The cart's tube frame needs closing underneath and at the rear. The frame is 397 mm wide and 225 mm high. Measure forward from its rear face, up from its underside, and sideways from its middle.

Threads for M5 wait in the frame's underside at 186 mm each side, 85 and 485 mm forward. In the rear face they are at 120 mm each side, 12.5 and 212.5 mm up. The welded frame may be off by half a millimetre. A nose panel takes over 545 mm forward.

Two sealed batteries, 167 mm high, leave through the bottom on a tray of 190 x 238 mm, the longer side fore and aft, centred 310 mm forward. The tray first slides 10 mm to the left, then comes down. It hangs from the frame, so your part carries only itself. The batteries need air from the rear.

We build ten carts a year, for indoor use.

Underside and rear wall are one sheet with a single bend, so the lower rear edge has no seam. With no load but its own, 1.5 mm of 5052-H32 is enough, and this alloy folds well at a radius equal to its thickness. It is laser cut, brushed at the edges, folded and powder coated.

The floor ends 0.5 mm short of the nose panel. All eight screw holes are 6.6 mm for M5, which gives 0.8 mm each way for the frame's weld errors.

The hatch measures 204 x 242 mm and sits off centre: 97 mm to the right and 107 to the left. The tray therefore has at least 2 mm all round, also after its 10 mm slide. Five slots of 120 x 6 mm in the rear wall, 85 to 165 mm up, give the batteries air over their upper half.

The model, in build123d:

```python
"""Hull floor. Floor and tail of the hull, with the hatch through which the batteries come out.
The frame's rear face lies at y = 310 and its underside at z = 115; x runs to the left from the middle, y to the rear and z up."""

from math import acos, sin, tan
from build123d import *

LEFT, RIGHT, BACK, FRONT, UP, DOWN = (Vector(v) for v in ((1, 0, 0), (-1, 0, 0), (0, 1, 0), (0, -1, 0), (0, 0, 1), (0, 0, -1)))
SIDES = (1, -1)
CUT = Mode.SUBTRACT
SETTING_HOLE = 6.6  # for M5, where a weldment must be lined up
TUBE = 25
FRAME_W, FRAME_FRONT, FRAME_BACK, FRAME_LOW, FRAME_TOP = 397, -260, 310, 115, 340
FRAME_Y = (FRAME_BACK + FRAME_FRONT) / 2
RAIL_X, RAIL_Z = (FRAME_W - TUBE) / 2, (FRAME_LOW + TUBE / 2, FRAME_TOP - TUBE / 2)
LID_SCREWS = (-200, 200)
END_SCREWS = (-120, 120)
HATCH = (194, 242)
KEYHOLE_RUN = 10
SKIN = 1.5
HULL_FLOOR = FRAME_LOW - SKIN
NOSE = [(FRAME_FRONT - SKIN, FRAME_TOP), (FRAME_FRONT - SKIN, 316), (-332, 152), (-272, HULL_FLOOR), (FRAME_FRONT + TUBE, HULL_FLOOR)]


def frame(origin, z=UP, x=None):
    return Location(Plane(origin, z_dir=z) if x is None else Plane(origin, x_dir=x, z_dir=z))


def outline(corners):
    """A face through corners (u, v) or (u, v, radius)."""
    at = [Vector(c[0], c[1]) for c in corners]
    ends, arcs = [], []
    for k, corner in enumerate(corners):
        r = corner[2] if len(corner) > 2 else 0
        a, b = ((at[i % len(at)] - at[k]).normalized() for i in (k - 1, k + 1))
        half = acos(a.dot(b)) / 2
        ends.append((at[k] + a * (r / tan(half)), at[k] + b * (r / tan(half))))
        arcs.append(r and Edge.make_three_point_arc(ends[k][0], at[k] + (a + b).normalized() * (r / sin(half) - r), ends[k][1]))
    edges = []
    for k, arc in enumerate(arcs):
        start, end = ends[k][1], ends[(k + 1) % len(at)][0]
        edges += [arc] * bool(arc) + ([Edge.make_line(start, end)] if (end - start).length > 1e-6 else [])
    face = Face(Wire(edges))
    return face if face.normal_at().Z > 0 else -face


def folded(path, t):
    """Corners of a sheet of thickness t, bent at radius t, that lies to the left of the path."""
    at = [Vector(p) for p in path]
    runs = [(b - a).normalized() for a, b in zip(at, at[1:])]
    near, far = [], []
    for p, a, b in zip(at, [runs[0], *runs], [*runs, runs[-1]]):
        turn = a.cross(b).Z
        q = p + UP.cross(a + b) * (t / (1 + a.dot(b)))
        radii = (0, 0) if abs(turn) < 1e-9 else (2 * t, t) if turn > 0 else (t, 2 * t)
        near.append((p.X, p.Y, radii[0]))
        far.append((q.X, q.Y, radii[1]))
    return near + far[::-1]


def rounded(u, v, r=0):
    return [(u[0], v[0], r), (u[1], v[0], r), (u[1], v[1], r), (u[0], v[1], r)]


def both(size):
    return -size / 2, size / 2


def prism(axis, corners, span, mode=Mode.ADD):
    """An outline extruded along x (corners as y, z), y (x, z) or z (x, y) over a span."""
    low, high = sorted(span)
    plane = {"x": Plane.YZ.offset(low), "y": Plane.XZ.offset(-high), "z": Plane.XY.offset(low)}[axis]
    add(extrude(plane * outline(corners), high - low, dir=plane.z_dir, mode=Mode.PRIVATE), mode=mode)


def block(x, y, z, r=0, mode=Mode.ADD):
    prism("z", rounded(x, y, r), z, mode)


def turned(corners, mode=Mode.ADD):
    """An outline (radius, z) revolved about z."""
    add(revolve(Plane.XZ * outline(corners), Axis.Z, mode=Mode.PRIVATE), mode=mode)


def bores(starts, along, d, depth, lead=0):
    """Holes from their mouths, with a lead-in."""
    with Locations(*[frame(start, along) for start in starts]):
        if lead:
            turned([(0, 0), (d / 2 + lead, 0), (d / 2, lead), (d / 2, depth), (0, depth)], CUT)
        else:
            Cylinder(d / 2, depth, align=(Align.CENTER, Align.CENTER, Align.MIN), mode=CUT)


def level(spots, z):
    return [(x, y, z) for x, y in spots]


FLOOR_SCREWS = [(s * RAIL_X, FRAME_Y + y) for s in SIDES for y in LID_SCREWS]

tail = FRAME_BACK + SKIN
with BuildPart() as part:
    prism("x", folded([(NOSE[-1][0] + 0.5, HULL_FLOOR), (tail, HULL_FLOOR), (tail, FRAME_TOP)], SKIN), both(FRAME_W))
    bores(level(FLOOR_SCREWS, HULL_FLOOR), UP, SETTING_HOLE, SKIN)
    bores([(x, tail, z) for x in END_SCREWS for z in RAIL_Z], FRONT, SETTING_HOLE, SKIN)
    block((-HATCH[0] / 2, HATCH[0] / 2 + KEYHOLE_RUN), both(HATCH[1]), (HULL_FLOOR, FRAME_LOW), 3, CUT)
    with Locations([(0, 0, z) for z in range(200, 290, 20)]):  # the batteries' air
        prism("y", rounded(both(120), both(6), 3), (FRAME_BACK, tail), CUT)

result = part.part
```
